A metal screen is needed round a moulded RJ45 jack, earthing the plug's shell to the circuit board. Take x from the jack's centre, y back from the housing's face, z up from the board; mm.

- Housing: 15.6 wide, top z 18.7, 17.5 long. Its nose, underside z 3.1, is free below for the first 1.8. The shield goes on from the front and must then stay on by itself.
- Openings in its face, to be left clear with 0.5 all round: 11.9 wide at z 6.6 to 13.35; 6.3 wide up to z 15; 4.1 wide to the top.
- Plug shell: 11.68 wide. Recesses beside it, 2.9 high about z 10, 5.3 deep and reaching out to x 6.45 on each side, leave room for contact springs.
- Board, 1.6 thick: plated 1.3 holes at x -7.9, y 4.5 and x 7.9, y 13.5.
- Front plate, 1.5 thick, its rear at y 1.3: the nose stands in its window, open from z 2.4 to 19.4. Whatever reaches lower must stay behind the plate.
- The next jack stands 16.2 away.
- Solderable; dry rooms.
- Yearly need: 480,000.

At 16.2 mm pitch round a 15.6 mm housing there is 0.6 mm for two walls and a gap. Brass C260, 0.2 mm thick, leaves 0.2 mm between neighbours. It also springs, folds and solders well. The shield is formed in a progressive die and nickel plated.

It slides on from the front with its rear flap open. The flap is then folded down and two clasps, 4 mm high, are folded over it. A lip 7 mm wide hooks under the housing's nose. No separate fastener is needed.

Two fingers, 2.4 mm wide and 4.8 mm long, turn in from the face and lean inward by 7.5 degrees. They stand about 0.2 mm into the way of the plug's shell, so they press on it from both sides.

Sides and flap reach down to 1 mm above the board. One pin on each side, 1 mm wide, goes into its hole; the holes are staggered in depth, so the pins of neighbouring jacks, whose centres are only 0.4 mm apart sideways, don't meet.

The part in FreeCAD (millimetres):

```python
"""Jack shield. The rear flap, and then the two clasps over it, are folded once the shield is on its housing."""

import FreeCAD as App
import Part
from FreeCAD import Vector
from math import cos, pi, radians, sin, tan

PLATE_T = 1.5
WINDOW_Z = 20
STANDOFF_H = 6
BOARD_T = 1.6
LEAD_L = 3
JACK_W, JACK_H = 16, 16
CAVITY_W, CAVITY_H, CAVITY_Z, LEAD_IN = 11.9, 6.75, 6.6, 0.5
LATCH_W, LATCH_H, KEY_W = 6.3, 1.65, 4.1
JACK_L = 17.5
SHIELD_T, SHIELD_R, SHIELD_RELIEF, LIP_W, LIP_L = 0.2, 0.2, 0.3, 7, 0.9
SPRING_X = 6.35
SPRING_W = 2.4
SPRING_L = 4.8
SPRING_LEAN = 7.5
SKIRT_Y, SKIRT_Z = 2.5, 1  # sides and flap reach down behind the plate
CLASP_Z, CLASP_H, CLASP_L, CLASP_PLAY = 6, 4, 2.5, 0.05  # a tab of each side is folded over the flap
PIN_W, PIN_Y = 1, (4.5, 13.5)  # earth pins, staggered to pass those of the next jack
BOARD_Z = PLATE_T + STANDOFF_H + BOARD_T  # top of the board (z 0 here), above the front plate's lower edge
JACK_BOTTOM = WINDOW_Z - JACK_H / 2 - BOARD_Z
HOUSING_H = JACK_BOTTOM + JACK_H - SHIELD_T
CAVITY_TOP = CAVITY_Z + CAVITY_H
CAVITY_MIDDLE = CAVITY_Z + CAVITY_H / 2
MOUTH = ((CAVITY_W, CAVITY_Z, CAVITY_TOP), (LATCH_W, CAVITY_TOP, CAVITY_TOP + LATCH_H), (KEY_W, CAVITY_TOP, HOUSING_H))
PIN_AT = [(side * (JACK_W - SHIELD_T) / 2, y) for side, y in zip((-1, 1), PIN_Y)]


def bent(width, t, r, points):
    """A bent strip from the corners of its middle line, extruded along width; r is the inside radius."""
    normal = Vector(width).normalize()
    edges = []
    # up one side of the middle line and back down the other
    for path in (points, points[::-1]):
        start = path[0] + normal.cross((path[1] - path[0]).normalize()) * (t / 2)
        for before, corner, after in zip(path, path[1:], path[2:]):
            come, go = (corner - before).normalize(), (after - corner).normalize()
            angle = come.getAngle(go)
            reach = (r + t / 2) * tan(angle / 2)
            inward = (go - come).normalize()
            centre = corner + inward * ((r + t / 2) / cos(angle / 2))
            arc_start = corner - come * reach + normal.cross(come) * (t / 2)
            arc_end = corner + go * reach + normal.cross(go) * (t / 2)
            arc_middle = centre - inward * (arc_start - centre).Length
            edges.append(Part.LineSegment(start, arc_start).toShape())
            edges.append(Part.Arc(arc_start, arc_middle, arc_end).toShape())
            start = arc_end
        thickness = normal.cross((path[-1] - path[-2]).normalize()) * t
        end = path[-1] + thickness * 0.5
        edges.append(Part.LineSegment(start, end).toShape())
        edges.append(Part.LineSegment(end, end - thickness).toShape())
    return Part.Face(Part.Wire(edges)).extrude(width)


def band(w, z0, z1, y, depth):
    """A block, w wide about x 0, from z0 up to z1, reaching back from y by depth."""
    return Part.makeBox(w, depth, z1 - z0, Vector(-w / 2, y, z0))


shut = True

half, bend = SHIELD_T / 2, SHIELD_T + SHIELD_R
side, top, low, rear = JACK_W / 2 - half, HOUSING_H + half, JACK_BOTTOM + half, JACK_L + half
flat, behind, saved = JACK_W / 2 - bend, rear + SHIELD_T + CLASP_PLAY, (2 - pi / 2) * (SHIELD_R + half)
flap = [(rear, top), (rear, SKIRT_Z)] if shut else [(rear + top - SKIRT_Z - saved, top)]
clasp = [(side, behind), (side - CLASP_L, behind)] if shut else [(side, behind + CLASP_L - saved)]
root = (SPRING_X, -half)
tip = (SPRING_X - SPRING_L * sin(radians(SPRING_LEAN)), -half + SPRING_L * cos(radians(SPRING_LEAN)))

# face and sides
shield = bent(
    Vector(0, 0, JACK_H - 2 * (bend + SHIELD_T)), SHIELD_T, SHIELD_R,
    [Vector(x, y, JACK_BOTTOM + bend + SHIELD_T)
     for x, y in ((-side, JACK_L), (-side, -half), (side, -half), (side, JACK_L))],
)

# clasps
clasps = bent(
    Vector(0, 0, CLASP_H), SHIELD_T, SHIELD_R,
    [Vector(x, y, CLASP_Z) for x, y in [(side, SKIRT_Y)] + clasp],
)
shield = shield.fuse(clasps).fuse(clasps.mirror(Vector(0, 0, 0), Vector(1, 0, 0)))

# top and rear flap
shield = shield.fuse(bent(
    Vector(2 * flat, 0, 0), SHIELD_T, SHIELD_R,
    [Vector(-flat, y, z) for y, z in [(-half, CAVITY_Z), (-half, top)] + flap],
))

# foot of the face, relieved beside the lip
foot = band(2 * flat, JACK_BOTTOM, CAVITY_Z, -SHIELD_T, SHIELD_T)
relief = band(LIP_W + 2 * SHIELD_RELIEF, JACK_BOTTOM, JACK_BOTTOM + bend + SHIELD_T, -SHIELD_T, SHIELD_T)
shield = shield.fuse(foot.cut(relief))

# lip under the housing's nose
shield = shield.fuse(bent(
    Vector(LIP_W, 0, 0), SHIELD_T, SHIELD_R,
    [Vector(-LIP_W / 2, y, z) for y, z in ((-half, CAVITY_Z), (-half, low), (LIP_L, low))],
))

# mouth
for w, z0, z1 in MOUTH:
    shield = shield.cut(band(w + 2 * LEAD_IN, z0 - LEAD_IN, z1 + LEAD_IN, -bend, 3 * bend))
# each finger springs with a strip of the face
strip = SPRING_W / 2 + SHIELD_RELIEF
shield = shield.cut(band(2 * (flat - bend), CAVITY_MIDDLE - strip, CAVITY_MIDDLE + strip, -bend, 3 * bend))

# fingers
finger = bent(
    Vector(0, 0, SPRING_W), SHIELD_T, SHIELD_R,
    [Vector(x, y, CAVITY_MIDDLE - SPRING_W / 2) for x, y in ((flat, -half), root, tip)],
)
shield = shield.fuse(finger).fuse(finger.mirror(Vector(0, 0, 0), Vector(1, 0, 0)))

# skirts and pins
for x, y in PIN_AT:
    skirt = Part.makeBox(SHIELD_T, JACK_L - SKIRT_Y, CAVITY_Z - SKIRT_Z, Vector(x - half, SKIRT_Y, SKIRT_Z))
    pin = Part.makeBox(SHIELD_T, PIN_W, CAVITY_Z + LEAD_L, Vector(x - half, y - PIN_W / 2, -LEAD_L))
    shield = shield.fuse(skirt).fuse(pin)

result = shield.removeSplitter()
Part.show(result)
```
